Design the foot on which a drop-out fuse's tube swings. It carries 100 A. Datum: swing axis, mid-width, fuse closed.

- Hinge: open pockets 11.7 mm wide in cheeks 63 mm apart inside, 72 outside. Two shoulders 54 mm apart, curved to 19.4 mm radius above the axis, must stop recoil.
- Tube: a fork 14 mm wide on a 5 mm pin, 9 mm in front and 35 above. It bears 14.5 mm in front, 20 to 23 above, and folds 50 degrees after a fault.
- Release lever: 20 mm wide, on a 4 mm pin along the swing axis. Its spring pushes up on the foot, which also stops the thrown lever, 9 mm above the axis. A tooth on the tube reaches in over the lever, to 7 mm in front of the axis and up to 18 above.
- Two sprung contacts, 10 mm wide and 33 apart, push forward with 58 N each at 10 mm above the axis. They should start the drop.
- Fuse cable: clamped on an M8 stud, 37 mm behind and 5 above, pointing down and 25 degrees back.
- Lifting stick: an eye of at least 22 mm.
- Load: 304 N down.
- Outdoors; 30,000 a year.

Pivot, stops, eye and cable clamp all meet here, and the current has to cross from the sprung contacts to the stud. One casting does it without a joint. The shape has a slot and faces in many directions, so I use the lost-wax process, in aluminium bronze, then drill, tap and silver it.

Stubs 11 mm across rest in the pockets. Next to them, cams of 19 mm radius run under the shoulders with 0.4 mm of play. They measure 61.5 mm over the outside, so the cheeks guide them.

Two lobes on the back meet the contacts 10 mm above the axis: 2 x 58 N x 10 mm gives 1.2 N m towards opening. Below them the back is rounded, to keep contact while turning.

A 13 mm tongue fits the tube's fork, and a 21 mm slot takes the lever. The eye's bore is 26 mm. The stud's boss is 12 mm deep, 1.5 thread diameters. Tail and tongue are 12 mm thick too, so that they feed the boss as the metal freezes.

CAD program (FreeCAD, mm):

```python
"""Trunnion."""

import FreeCAD as App
import Part
from FreeCAD import Vector

STUB_D = 11
HINGE_W = 72
TOGGLE_AT = (9, 35)
TOGGLE_D = 5
FOLD = 50
TONGUE_W = 13
BLOCK_X = 18
HEEL_X = 14.5
HEEL_Z = 20
CAM_R, CAM_W, CAM_T, CAM_FRONT, HUB_R = 19, 61.5, 3, 11.5, 6
LOBE_AT, LOBE_R, BELLY_X, BELLY_R = (-11.6, 10.5), 3, -9.8, 7  # on the lobes the fingers start the drop, on the bellies they keep contact through it
EYE_AT, EYE_BORE, EYE_WIRE = Vector(-13, 0, 42.5), 26, 5
STUD_AT = Vector(-37, 0, 5)
STUD_D = 8
STUD_TILT = 25
STUD_BOSS_D = 18
STUD_BOSS_H = 12
FLIPPER_GAP = 21
FLIPPER_PIN_D = 4
CEILING = 9
TAIL_TOP = CEILING + STUD_BOSS_H  # tail and tongue are as thick as the stud's boss, which they feed as the casting freezes
PIN_PLAY = 0.2
ACROSS = Vector(0, 1, 0)


def xz(point, y=0):
    return Vector(point[0], y, point[1])


def slab(points, width):
    """Polygon in the XZ plane, extruded to both sides of it."""
    corners = [xz(p, -width / 2) for p in points]
    return Part.Face(Part.makePolygon(corners + corners[:1])).extrude(ACROSS * width)


def rod(d, length, at=(0, 0)):
    """Cylinder along Y, centred on the XZ plane."""
    return Part.makeCylinder(d / 2, length, xz(at, -length / 2), ACROSS)


def edges_across(shape):
    return [e for e in shape.Edges if abs(e.tangentAt(e.FirstParameter).y) > 0.99]


ROOF = [(-3, CEILING), (8, HEEL_Z)]  # the trunnion's sloping underside, over spring and tooth
STUD = App.Placement(STUD_AT, App.Rotation(Vector(0, 1, 0), 180 + STUD_TILT))


def stud_cylinder(d):
    return Part.makeCylinder(d / 2, STUD_BOSS_H, Vector(0, 0, -STUD_BOSS_H)).transformed(STUD.toMatrix())


def trunnion_casting():
    nose = Vector(*TOGGLE_AT) + App.Rotation(Vector(0, 0, 1), FOLD).multVec(Vector(BLOCK_X - TOGGLE_AT[0], 5, 0))  # meets the ferrule when the toggle has folded
    boss = [STUD.multVec(Vector(-x * STUD_BOSS_D / 2, 0, -z * STUD_BOSS_H)) for x, z in ((0.6, 1), (0, 1), (0, 0), (1, 0))]

    # broad faces that the cheeks guide
    cam = slab([(-CAM_R, -CAM_R), (HUB_R, -HUB_R), (CAM_FRONT, CEILING), (CAM_FRONT, 2 * CAM_R), (-2 * CAM_R, CAM_R)], CAM_T)
    cam = cam.common(rod(2 * CAM_R, CAM_W))
    cam = cam.makeFillet(5, sorted(edges_across(cam), key=lambda e: e.CenterOfMass.z)[:2])
    cams = [cam.translated(ACROSS * (side * (CAM_W - CAM_T) / 2)) for side in (-1, 1)]

    # its back carries lobes and bellies
    body = slab([(BELLY_X, -HUB_R), (HUB_R, -HUB_R), (HUB_R, HEEL_Z), (-7, HEEL_Z), LOBE_AT], CAM_W - 2 * CAM_T)
    body = body.common(rod(2 * CAM_R, CAM_W))
    for corner, r in (((BELLY_X, -HUB_R), BELLY_R), ((HUB_R, -HUB_R), HUB_R), (LOBE_AT, LOBE_R)):
        edge = min(edges_across(body), key=lambda e: (e.CenterOfMass - xz(corner)).Length)
        body = body.makeFillet(r, [edge])

    trunnion = body.fuse(cams).removeSplitter()
    trunnion = trunnion.fuse(rod(STUB_D, HINGE_W)).removeSplitter()
    stub_roots = [
        e for e in trunnion.Edges
        if isinstance(e.Curve, Part.Circle)
        and abs(e.Curve.Radius - STUB_D / 2) < 1e-4
        and abs(abs(e.CenterOfMass.y) - CAM_W / 2) < 1e-4
    ]
    trunnion = trunnion.makeFillet(0.6, stub_roots)

    # room for the flipper
    trunnion = trunnion.cut(slab([(-CAM_R, -CAM_R), (CAM_R, -CAM_R), *ROOF[::-1], (-CAM_R, CEILING)], FLIPPER_GAP))

    tail = slab([(p.x, p.z) for p in boss] + [(-19, 3), (-16, CEILING), ROOF[0], (-3, 18), (-8, TAIL_TOP), (-22, TAIL_TOP)], STUD_BOSS_D)
    tail = tail.makeFillet(1, [e for e in edges_across(tail) if boss[0].x - 1 < e.CenterOfMass.x < BELLY_X])

    tongue = slab([*ROOF, (HEEL_X, HEEL_Z), (HEEL_X, TOGGLE_AT[1] + 3), nose, (2, nose.y), (2, TAIL_TOP + 10), (-8, TAIL_TOP)], TONGUE_W)

    eye_base = EYE_AT - Vector(0, 0, EYE_WIRE / 2)
    eye = Part.makeCylinder(EYE_BORE / 2 + EYE_WIRE, EYE_WIRE, eye_base)
    eye = eye.cut(Part.makeCylinder(EYE_BORE / 2, EYE_WIRE, eye_base))
    # all rims but the lower one of the bore
    eye = eye.makeFillet(2, [
        e for e in eye.Edges
        if isinstance(e.Curve, Part.Circle)
        and (e.Curve.Radius > EYE_BORE / 2 + 1 or e.CenterOfMass.z > EYE_AT.z)
    ])

    for piece in (tail, tongue, eye, stud_cylinder(STUD_BOSS_D)):
        trunnion = trunnion.fuse(piece).removeSplitter()
    return trunnion


trunnion = trunnion_casting()
trunnion = trunnion.cut(stud_cylinder(STUD_D))
trunnion = trunnion.cut(rod(FLIPPER_PIN_D + PIN_PLAY / 2, HINGE_W))
trunnion = trunnion.cut(rod(TOGGLE_D + PIN_PLAY / 2, TONGUE_W, TOGGLE_AT))

result = trunnion.removeSplitter()
Part.show(result)
```
